Design the sealed body of a crawler's track module. It lies inside the belt and houses motor and gears, in sea water to 150 m. One design must serve left and right.

Datum: belt's mid-plane (x outward) and the drive axle; distances run forward.

- Idler axle at 308. Its inboard end sits in a tension block, 27 high, from 274 to 330 and from x = -26 to -39, which an M4 screw at x = -32 draws forward. The belt's inside runs 38 above and below the axles, on 6 mm slides.
- Motor: 42 diameter, 32 or less from 237 on, lengthwise at x = -7, from 115 to 260.
- Gears on the inboard side: idler gear on a 10 mm pin at 39.75; cross shaft at 72, in a 26 x 8 bearing starting at x = 15.
- Drive axle: 32 x 9 bearing and 32 x 5 seal, entered from the belt side at x = -26.
- Deck, 40 above the axles: M6 at x = -44, at 63, 77, 213 and 227; 6 mm dowels at x = -35, at 45 and 245.
- A flat cover closes the inboard face at x = -50 and carries the motor; another, at x = 26, holds the axles' outer ends.

Each body passes 1.2 kN of magnet pull and 880 N of belt pull. We build 24 a year.

The motor has to fit between the belt's two runs, so the body is a narrow core inside the belt with a wide flange inboard for the gears. I mill both from one 6061 billet. A joint between them would need another seal and could shift the gear centres.

The core is 64 mm high and its room 48, which gives the 42 mm motor 3 mm above and below and leaves 8 mm walls. An outside pocket thins the room's floor to 4.5 mm. There a clamped 48 mm span sees 1.5 x 48² / (2 x 4.5²) = 85 MPa at depth, against 276. The core's front wall is only 4 mm thick; the same sum gives 108 MPa there, which also holds.

Everything inside is cut from the inboard face, so the seats of cross shaft and idler gear are bored in one set-up. The drive axle's seat opens toward the belt, and water presses seal and bearing against its floor. An O-ring groove surrounds the whole opening.

Top and bottom edges have the same deck threads and dowel holes. Turned over, the right-hand body becomes the left.

The model, in FreeCAD:

```python
"""Track body. Forward is -y, so the brief's distances are negative here."""

import math

import FreeCAD as App
import Part
from FreeCAD import Vector

X, Y, Z = Vector(1, 0, 0), Vector(0, 1, 0), Vector(0, 0, 1)
PITCH = {2: 0.4, 2.5: 0.45, 3: 0.5, 4: 0.7, 5: 0.8, 6: 1, 8: 1.25, 11.11: 1.27, 24: 1.5}
CLEARANCE = {2: 2.4, 2.5: 2.9, 3: 3.4, 4: 4.5, 5: 5.5, 6: 6.6}
LEAD_IN = 0.5
GROOVE_W = 3.4
GROOVE_D = 2.05
GROOVE_LAND = 2
TRACK_X = 195
DRIVE_Y = 145
AXLES = 308
BAY = 26
OUTER_X = 39
FLANGE_X = -50
FLANGE_R = 40
AXLE_SEAT = -40
CORE_Y, CORE_Z = (-266, -41), 32
ROOM_Y, ROOM_Z, ROOM_R, DEEP_Y, GEAR_FLOOR, CROSS_FLOOR, ROOM_FLOOR = (-262, 24), 24, 10.5, -47, -41, 15, 18
SPUR_M, SPUR_Z, SPUR_W = 1.5, (28, 25, 18), 8  # axle gear, idler gear, pinion
SPUR_X = GEAR_FLOOR - 0.5 - SPUR_W
IDLER_GEAR_Y = -SPUR_M * (SPUR_Z[0] + SPUR_Z[1]) / 2
CROSS_Y = IDLER_GEAR_Y - SPUR_M * (SPUR_Z[1] + SPUR_Z[2]) / 2
NEEDLE_L = 10
IDLER_GEAR_FLOOR = SPUR_X + NEEDLE_L + 0.5
BRACKET_Y = -98
INNER_SCREWS = [(y, z) for y in (-15, -105, -175, -255) for z in (-34.5, 34.5)] + [(34.5, 0), (-272, -20), (-272, 20)]
OUTER_SCREWS = [(y, z) for y in (-92, -104, -242) for z in (-28, 28)]
REAR_DOWELS, FRONT_DOWELS = ([(y, z) for z in (-19, 19)] for y in (-116, -231))
OUTER_DOWELS = REAR_DOWELS + FRONT_DOWELS
SLIDE_SCREWS = [(x, y) for x in (-20, 20) for y in (-70, -153, -236)]
BLOCK_Y = (-22, 34)
BLOCK_Z = 13.5
DRAW_X = 32
DECK_BOLT_X, DECK_BOLTS_Y, DECK_SUNK_Y, DECK_DOWEL_X, DECK_DOWELS_Y = 151, (-68, 68), (-82, 82), 160, (-100, 100)


def at_x(x, points):
    return [(x, y, z) for y, z in points]


def at_z(z, points):
    return [(x, y, z) for x, y in points]


def shape(*corners):
    """A flat face from square corners (x, y, radius), all of them rounded."""
    points = [Vector(x, y, 0) for x, y, r in corners]
    arcs = []
    for i, p in enumerate(points):
        r = corners[i][2]
        u = (points[i - 1] - p).normalize()
        v = (points[(i + 1) % len(points)] - p).normalize()
        arcs.append((p + u * r, p + (u + v) * (r * (1 - math.sqrt(0.5))), p + v * r))
    edges = []
    for i, arc in enumerate(arcs):
        edges.append(Part.LineSegment(arcs[i - 1][2], arc[0]).toShape())
        edges.append(Part.Arc(*arc).toShape())
    return Part.Face(Part.Wire(edges))


def panel(x0, x1, y0, y1, r):
    return shape((x0, y0, r), (x1, y0, r), (x1, y1, r), (x0, y1, r))


def along_x(face, x, length):
    """Stand a face up, its x and y along Y and Z, and extrude it from x."""
    placement = App.Placement(Vector(x, 0, 0), App.Rotation(Vector(1, 1, 1), 120))
    return face.transformed(placement.toMatrix()).extrude(X * length)


def hole_body(d, depth, kind, through, sink):
    """The room of one hole, along +z from its mouth."""
    r = d / 2
    outline = [(0, 0)]
    mouth = sink / 2 if sink else r + LEAD_IN if kind == "seat" else r
    outline += [(mouth, 0), (r, mouth - r)] if mouth > r else [(r, 0)]
    outline.append((r, depth))
    if not through and kind in ("tap", "ream"):
        r, depth = (r - PITCH[d] / 2, depth + 1.6 * PITCH[d]) if kind == "tap" else (r - 0.1, depth + 0.6)
        outline += [(r, outline[-1][1]), (r, depth)]
    outline.append((0, depth if through or kind in ("seat", "flat") else depth + r * math.tan(math.radians(20))))
    wire = Part.makePolygon([Vector(x, 0, z) for x, z in outline + outline[:1]])
    return Part.Face(wire).revolve(Vector(0, 0, 0), Z, 360)


def hole(points, way, d, depth, kind="drill", through=False, sink=0):
    """Holes from these points into the piece. kind: drill, flat (flat-bottomed), tap, ream or seat (bored, with a lead-in)."""
    room = hole_body(d, depth, kind, through, sink)
    turn = App.Rotation(Z, way)
    return [room.transformed(App.Placement(Vector(*p), turn).toMatrix()) for p in points]


def clear(m, points, way, depth, sunk=False):
    """Clearance holes for a screw: plain or countersunk."""
    return hole(points, way, CLEARANCE[m], depth, through=True, sink=2.24 * m if sunk else 0)


def tapped(m, points, way, depth):
    return hole(points, way, m, depth, "tap")


def reamed(d, points, way, depth):
    """Reamed holes with a lead-in at their mouth."""
    return hole(points, way, d, depth, "ream", sink=d + 0.6)


def track_room(by=0):
    """The outline of the gear room, grown by so much."""
    y0, y1, z = ROOM_Y[0] - by, ROOM_Y[1] + by, ROOM_Z + by
    return shape((y0, -z, ROOM_R + by), (y1, -z, 22 + by), (y1, z, 22 + by), (y0, z, ROOM_R + by))


def seal_groove(x):
    """An O-ring's groove round the gear room."""
    outer = along_x(track_room(GROOVE_LAND + GROOVE_W), x, GROOVE_D)
    return outer.cut(along_x(track_room(GROOVE_LAND), x, GROOVE_D))


def flange_outline():
    r = FLANGE_R
    return Part.Face(Part.Wire([
        Part.LineSegment(Vector(-AXLES, -r, 0), Vector(0, -r, 0)).toShape(),
        Part.Arc(Vector(0, -r, 0), Vector(r, 0, 0), Vector(0, r, 0)).toShape(),
        Part.LineSegment(Vector(0, r, 0), Vector(-AXLES, r, 0)).toShape(),
        Part.Arc(Vector(-AXLES, r, 0), Vector(-AXLES - r, 0, 0), Vector(-AXLES, -r, 0)).toShape(),
    ]))


def polar(r, angle):
    a = math.radians(angle)
    return Vector(r * math.cos(a), r * math.sin(a), 0)


def flange_pockets(reach, corner):
    """An arc round the drive axle's bearing, and a pocket on each side of the tension block."""
    middle, half = (20 + reach) / 2, (reach - 20) / 2
    arc = Part.Face(Part.Wire([
        Part.Arc(polar(reach, -105), polar(reach, 0), polar(reach, 105)).toShape(),
        Part.Arc(polar(reach, 105), polar(middle, 105) + polar(half, 195), polar(20, 105)).toShape(),
        Part.Arc(polar(20, 105), polar(20, 0), polar(20, -105)).toShape(),
        Part.Arc(polar(20, -105), polar(middle, -105) + polar(half, -195), polar(reach, -105)).toShape(),
    ]))
    return [arc] + [panel(8 - AXLES, CORE_Y[0] - 2, s * 17.5, s * reach, corner) for s in (-1, 1)]


def make_track_body():
    """One billet: the gear flange, and the sealed core that lies inside the belt."""
    body = along_x(flange_outline(), FLANGE_X, -BAY - FLANGE_X)
    body = body.fuse(along_x(panel(*CORE_Y, -CORE_Z, CORE_Z, 2), -BAY, 2 * BAY))
    # gear room
    body = body.cut(along_x(track_room(), FLANGE_X, GEAR_FLOOR - FLANGE_X))
    # motor room
    body = body.cut(along_x(panel(ROOM_Y[0], DEEP_Y, -ROOM_Z, ROOM_Z, ROOM_R), GEAR_FLOOR, CROSS_FLOOR - GEAR_FLOOR))
    body = body.cut(along_x(panel(ROOM_Y[0], BRACKET_Y, -ROOM_Z, ROOM_Z, ROOM_R), CROSS_FLOOR, ROOM_FLOOR - CROSS_FLOOR))
    # room for the idler gear's hub
    body = body.cut(along_x(panel(DEEP_Y - 12, IDLER_GEAR_Y + 12, -12, 12, ROOM_R), GEAR_FLOOR, IDLER_GEAR_FLOOR - GEAR_FLOOR))
    # guide of the tension block
    guide = panel(BLOCK_Y[0] - AXLES - 6, BLOCK_Y[1] - AXLES + 6, -BLOCK_Z - 0.1, BLOCK_Z + 0.1, 7.5)
    body = body.cut(along_x(guide, -BAY, BAY - OUTER_X - 0.1))
    # lightening
    body = body.cut(along_x(panel(-AXLES - 28, -AXLES + 30, -30, 30, 20), FLANGE_X, 7.5))
    # lightening round the axles
    body = body.cut([along_x(pocket, -BAY, -9) for pocket in flange_pockets(36, 7.5)])
    # lightening
    body = body.cut(along_x(panel(-224, -123, -21, 21, ROOM_R), BAY, -3.5))
    for s in (-1, 1):  # lightening between the screws
        for span in ((-206, -180), (-170, -110), (-100, -84)):
            pocket = panel(-46, -31, *span, 5.5).translated(Vector(0, 0, s * FLANGE_R))
            body = body.cut(pocket.extrude(Vector(0, 0, -s * 11)))
    body = body.cut(seal_groove(FLANGE_X))
    body = body.removeSplitter()

    body = body.cut(hole([(-BAY, 0, 0)], -X, 32, -BAY - AXLE_SEAT, "seat"))  # the water presses seal and bearing against its floor
    body = body.cut(hole([(AXLE_SEAT, 0, 0)], -X, 25, AXLE_SEAT - GEAR_FLOOR, through=True))
    body = body.cut(hole([(CROSS_FLOOR, CROSS_Y, 0)], X, 26, 8, "seat"))
    body = body.cut(hole([(CROSS_FLOOR + 8, CROSS_Y, 0)], X, 20, 0.5, "flat"))
    body = body.cut(hole([(IDLER_GEAR_FLOOR, IDLER_GEAR_Y, 0)], X, 10, 8, "seat"))
    body = body.cut(tapped(4, at_x(FLANGE_X, INNER_SCREWS), X, 10))
    body = body.cut(tapped(4, at_x(BAY, OUTER_SCREWS), -X, 10))
    body = body.cut(reamed(4, at_x(BAY, OUTER_DOWELS), -X, 4.5))
    body = body.cut(clear(4, [(-DRAW_X, -AXLES - FLANGE_R, 0)], Y, FLANGE_R + BLOCK_Y[0] - 5, sunk=True))
    for s in (-1, 1):  # both edges alike, so that the module serves either side
        inward = Vector(0, 0, -s)
        body = body.cut(tapped(3, at_z(s * CORE_Z, SLIDE_SCREWS), inward, 5.8))
        body = body.cut(tapped(6, [(DECK_BOLT_X - TRACK_X, y - DRIVE_Y, s * FLANGE_R) for y in DECK_BOLTS_Y + DECK_SUNK_Y], inward, 10))
        body = body.cut(reamed(6, [(DECK_DOWEL_X - TRACK_X, y - DRIVE_Y, s * FLANGE_R) for y in DECK_DOWELS_Y], inward, 8))
    return body


result = make_track_body()
Part.show(result)
```
